- Parts the two coils that share one slot of a generator's core. 54,000 a year, 36 a machine.
- Datum: the core's axis and mid-plane; the core is 74 long.
- The slot's paper liner is 82 long. Its walls are 5.9 mm apart at radius 64 and widen by 0.17 per mm outward.
- One coil lies outward of the strip, in the slot's floor, and the other inward.
- Beyond each end of the liner, a paper hoop at radius 63 to 63.25 goes on parting the coils. A wire of 0.67 mm copper, up to 0.75 over its enamel, must cross between hoop and strip.
- The strip goes in through the slot's mouth, 2.4 mm wide, once the outer coil is in.
- Up to 710 V peak between the coils, at runaway speed; 115 °C; varnished afterwards.

A flat strip could let a wire slip past its edge, so this one is a U. Its back spans the lined slot and its legs, 2.5 mm high, point outward along the liner, round the coil in the floor.

The paper is 0.18 mm aramid, die cut and folded hot with a 0.3 mm inner radius. It is thin enough to be pinched through the 2.4 mm mouth and to spring open behind it.

The back stands at radius 63.95, which leaves 0.7 mm to the hoop for the crossing wire. Over its enamel the wire can be 0.05 mm thicker than that, and the paper gives way by as much. At 86 mm long, the strip runs 2 mm past the liner at each end and laps the hoops there, so no gap faces outward between the coils where they leave the slot. What stays open is a slit along the axis, 0.7 mm high and 2 mm long; that distance and the wires' enamel hold the 710 V.

The part in FreeCAD (millimetres):

```python
"""Layer strip. It caps the coil in the slot's floor, and parts it from the one above."""

import math
import FreeCAD as App
import Part
from FreeCAD import Vector

CORE_L = 74
SLOTS = 36
TOOTH_W = 4.8
SLOT_PITCH = 360 / SLOTS
PAPER_T, LINER_CUFF = 0.25, 4
LINER_L = CORE_L + 2 * LINER_CUFF
INNER_SEPARATOR_D = 126
CHANNEL_T, CHANNEL_R = 0.18, 0.3  # paper and fold of the U that caps each layer in its slot
LINK_GAP = 0.7  # between hoop and layer strip; the wire crosses there from one coil to the next
STRIP_R, STRIP_H, STRIP_LAP = INNER_SEPARATOR_D / 2 + PAPER_T + LINK_GAP, 2.5, 2  # the layer strip runs on past the cuffs and laps the hoops
STRIP_L = LINER_L + 2 * STRIP_LAP


def slot_half_width(r, inset=0):
    """The teeth have parallel flanks, so the slot widens outward."""
    half = math.radians(SLOT_PITCH / 2)
    return r * math.tan(half) - (TOOTH_W / 2 + inset) / math.cos(half)


def channel_body(back, high, length, inset=0):
    """The outside of a paper U in the liner, or what lies that far within it. Its back stands at that radius, and its legs point outward."""
    start, end, fold = back + inset, back + high, CHANNEL_R + CHANNEL_T - inset
    near, far = (slot_half_width(r, PAPER_T + inset) for r in (start, end))
    corners = [(end, far), (start, near), (start, -near), (end, -far)]
    points = [Vector(x, y, -length / 2) for x, y in corners]
    body = Part.Face(Part.makePolygon(points + points[:1])).extrude(Vector(0, 0, length))
    # the two long edges of the back
    folds = [e for e in body.Edges
             if abs(e.CenterOfMass.x - start) < 1e-4 and abs(e.CenterOfMass.z) < 1e-4]
    return body.makeFillet(fold, folds)


back = STRIP_R
high = STRIP_H
length = STRIP_L

channel = channel_body(back, high, length).cut(channel_body(back, high, length, CHANNEL_T))

result = channel
Part.show(result)
```
